A robotic mower must notice the hand that lifts it by its rear handle. This key lies under the grip and takes a magnet off a sensor. In mm: x from the mower's middle, y back from its drive axle, z above ground.

- It rises 6 on two round guides, 8.4 across, at x ±38, y 254.5. They end at z 168.5, where 12 mm washers carry the key.
- Ribs in the grip, at x ±20 and ±56, stop it at z 172.
- The grip's channel opens downward at z 165. It spans y 244 to 269.5 in the middle and sweeps forward about 8 toward its ends.
- A spring, 10 across, presses down from z 194 at x 0, y 257. It is 27.8 long at rest, with 6 N.
- The magnet, 8 x 3, rests at x 64, y 178, within 2 of the lid at z 160. The way there is 13 wide.
- Fingers press up with 420 N at worst.
- Rain and sun; 20,000 a year.

Hand and sensor lie about 75 mm apart, so the key is a trough under the fingers with a 10 mm wide arm that reaches forward to the magnet. I mould it in ASA, which stands sunlight, with 2.2 mm walls. The trough's rim rests at z 166, so it meets the ribs after exactly 6 mm, and they take the fingers' load.

People squeeze off centre, so the key must rock without wedging. Its guide bores are 13.5 long and have 1 mm of play, which allows arctan(1/13.5) = 4.2 degrees. But with one end on its rib and the other on its washer it tilts only arctan(6/94) = 3.7 degrees, so the bores let it meet its stops first.

The wells round the washers must let it too. At 3.7 degrees the rising bore's top is 19.4 mm above the underside of its washer, and the key leans 19.4 x tan 3.7 = 1.25 mm over that length. With wells 12.6 across, guide and well leave it only 0.5 + 0.4 = 0.9 mm, and it binds at about 2.7 degrees. So I make the wells 13.6 across, which leaves 0.5 + 0.9 = 1.4 mm. The bosses round them are 16 across: their walls are about 1.2 mm thick, and the mould keeps about 1 mm of steel between them and the trough's sides.

The washers sit in wells from below, under a ledge round each bore. The magnet is dropped into its cup from above, onto a 1.2 mm floor that keeps it from falling toward the lid. A hollow peg centres the spring.

CAD program (build123d, mm):

```python
"""Grip key. ."""

import math
from build123d import *

WALL = 3
BOSS = 8.4
LID_Z = 160
SHELF_Z = 230
KEY_TOP = 260
MAGNET_CUP_D = 12.5
MAGNET_GAP = 0.2
MAGNET_FLOOR = 1.2
HANDLE_TOP = 194
GRIP_TOP = HANDLE_TOP + 3
GRIP_KEY = [(0, 248.5, 330), (72, 238, 4), (72, 261, 4), (0, 272.5, 330)]
GRIP_KEY_Z = (158, 166)
GRIP_KEY_WALL = 2.2
GRIP_PLAY = 1  # lets the key rock by 4.2 degrees on its guides; it meets its stops at 3.7, so it can't wedge
GRIP_GUIDE, GRIP_GUIDE_Z, GRIP_SPRING_AT, GRIP_MAGNET, GRIP_ARM_W = (38, 254.5), (168.5, 182), (0, 257), (64, 178), 10
MAGNET_SEAT = 8.1


def tan(degrees):
    return math.tan(math.radians(degrees))


def both(points):
    """Each point and its twin on the other side."""
    return [(s * p[0], *p[1:]) for p in points for s in ((1, -1) if p[0] else (1,))]


def mirrored(half):
    """A whole outline, anticlockwise, from its +x half."""
    return [*half, *((-p[0], *p[1:]) for p in reversed(half) if p[0])]


def stretches(corners, grow=0.0):
    """The arcs and lines of an anticlockwise outline (x, y, corner radius), grown outward by grow; each as its points."""
    arcs = []
    for before, (x, y, r), after in zip([corners[-1], *corners], corners, [*corners[1:], corners[0]]):
        here = Vector(x, y)
        a, b = (here - Vector(before[:2])).normalized(), (Vector(after[:2]) - here).normalized()
        turn = math.atan2(a.cross(b).Z, a.dot(b))
        side = math.copysign(1, turn)
        out = [Vector(v.Y, -v.X) for v in (a, (a + b).normalized(), b)]
        radius = max(r + side * grow, 0.3)
        centre = here + out[1] * ((grow - side * radius) / math.cos(turn / 2))
        arcs.append([centre + v * (side * radius) for v in out])
    return [part for arc, following in zip(arcs, [*arcs[1:], arcs[0]]) for part in (arc, [arc[-1], following[0]])]


def outline(corners, z=0.0, grow=0.0):
    lifted = [[p + Vector(0, 0, z) for p in part] for part in stretches(corners, grow)]
    return Wire([Edge.make_three_point_arc(*p) if len(p) == 3 else Edge.make_line(*p) for p in lifted])


def prism(corners, z0, z1, draft=1.0, grow=0.0):
    """The outline at z0, drawn to z1 with its sides leaning in by the draft."""
    return Solid.make_loft([outline(corners, z0, grow), outline(corners, z1, grow - abs(z1 - z0) * tan(draft))], ruled=True)


def peg(at, z0, z1, d, draft=1.0):
    """A round boss or core pin, d across at z0, that narrows toward z1."""
    base, high = Plane((at[0], at[1], z0), z_dir=(0, 0, z1 - z0)), abs(z1 - z0)
    return Solid.make_cone(d / 2, d / 2 - high * tan(draft), high, base) if draft else Solid.make_cylinder(d / 2, high, base)


def rib(a, b, z0, z1, thick=2.0, draft=0.5):
    """A rib from a to b that is thick at z0 and narrows toward z1."""
    a, b = Vector(a[:2]), Vector(b[:2])
    along = (b - a).normalized()
    side, lean = Vector(-along.Y, along.X), abs(z1 - z0) * tan(draft)
    ring = lambda z, d: Wire.make_polygon([p + Vector(0, 0, z) + side * s * (thick / 2 - d) for p, s in ((a + along * d, -1), (b - along * d, -1), (b - along * d, 1), (a + along * d, 1))])
    return Solid.make_loft([ring(z0, 0), ring(z1, lean)], ruled=True)


def round_ends(solid, end, radius):
    """The solid with the rim of its top (-1) or bottom (0) rounded."""
    return solid.fillet(radius, solid.faces().sort_by(Axis.Z)[end].edges())


def magnet_cup(at, ground, top):
    """A cup that holds a magnet captive just over the lid, and the pocket in it."""
    floor = ground + MAGNET_GAP
    return peg(at, top, floor, MAGNET_CUP_D), peg(at, floor + MAGNET_FLOOR, top + 4, MAGNET_SEAT, -0.5)


def grip_key_body(depth=0.0):
    """The key's trough with its arm, or the room that lies depth inside them."""
    (low, high), (x, y) = GRIP_KEY_Z, GRIP_MAGNET
    trough = round_ends(prism(mirrored(GRIP_KEY), high + depth, low + depth, 2, grow=-depth), 0, 3.4 - depth)
    return trough.fuse(rib((x, y + 3 + 2 * depth), (x, GRIP_KEY[1][1] + 8), high + depth, LID_Z + 0.8 + depth, GRIP_ARM_W - 2 * depth, 2))


def grip_screw_wells():
    return [peg(p, GRIP_GUIDE_Z[0], GRIP_KEY_Z[0] - 1, 13.6, -1) for p in both([GRIP_GUIDE])]  # clear the 12 mm washers when the key rocks


GRIP_SPRING_Z = GRIP_TOP - WALL - (KEY_TOP - 2.2 - SHELF_Z)  # the spring's foot, 27.8 under the grip's roof

(low, high), (seat, top), wall = GRIP_KEY_Z, GRIP_GUIDE_Z, GRIP_KEY_WALL
cup, pocket = magnet_cup(GRIP_MAGNET, LID_Z, high)
with BuildPart() as key:
    add(grip_key_body())
    add(grip_key_body(wall), mode=Mode.SUBTRACT)
    add([cup, peg(GRIP_SPRING_AT, GRIP_SPRING_Z, low + 1, 10.4, -1), peg(GRIP_SPRING_AT, GRIP_SPRING_Z - 1, GRIP_SPRING_Z + 4, 7.9, 3)])
    add([part for p in both([GRIP_GUIDE]) for part in (peg(p, seat + wall, low + 1, 16, -0.5), peg(p, top, seat, BOSS + 5, -0.5))])
    add([pocket, peg(GRIP_SPRING_AT, low + wall, GRIP_SPRING_Z + 5, 4.8, -0.5), *grip_screw_wells()], mode=Mode.SUBTRACT)
    add([peg(p, seat - 1, top + 1, BOSS + GRIP_PLAY, -0.5) for p in both([GRIP_GUIDE])], mode=Mode.SUBTRACT)

result = key.part
```
